Each finger of a small gripper is carried by a crank 31 mm long. A second link beside the crank keeps the finger parallel while it opens and shuts. This part is that link. There is one to a finger, so two a year.

Requirements:
- The pivots are 31 mm apart, like the crank's, on fixed pins of 4.95 mm at the palm and at the finger.
- The pin at the palm leaves 2.2 mm of height for the link.
- The two links' palm pivots are only 9 mm apart, in the same plane, and the links must pass each other freely.
- The teeth of a neighbouring gear come within 5.2 mm of the palm pivot.
- With the motor stalled, the jaws wide open and only one of them blocked, its link carries up to 430 N along its length, in push or pull.

Nine millimetres between the palm pivots sets the size of the eyes. At 8 mm across they pass each other with 1 mm to spare, and clear the gear by 1.2 mm. The bar between them is 4.5 mm wide.

Two-millimetre aluminium, cut on the laser, fits the 2.2 mm on the pin. The weakest place is beside a pivot hole, where 1.5 mm is left on each side: 430 / (2 x 1.5 x 2) = 72 MPa, well under half the alloy's yield. In push, the bar is too short for Euler's formula, as it would yield first, at 4.5 x 2 x 193 MPa = 1.7 kN. Johnson's formula, which allows for that, has it buckle over 31 mm only at about 1.4 kN, so push is no problem either.

The holes are reamed to 5 mm in a jig after cutting. The jig also holds the 31 mm between them, and any difference from the crank would make the finger tilt as it moves. The link is symmetrical and fits either finger.

The model, in CadQuery:

```python
"""Guide link."""

import cadquery as cq

METAL = 2
CRANK_L = 31
PIVOT_D = 5

pivots = [(0, 0), (0, CRANK_L)]

link = (
    cq.Workplane("XY")
    .center(0, CRANK_L / 2)
    .rect(4.5, CRANK_L)
    .extrude(METAL)
)
eyes = cq.Workplane("XY").pushPoints(pivots).circle((PIVOT_D + 3) / 2).extrude(METAL)

result = (
    link.union(eyes)
    .faces(">Z")
    .workplane(origin=(0, 0, 0))
    .pushPoints(pivots)
    .hole(PIVOT_D)
)
```
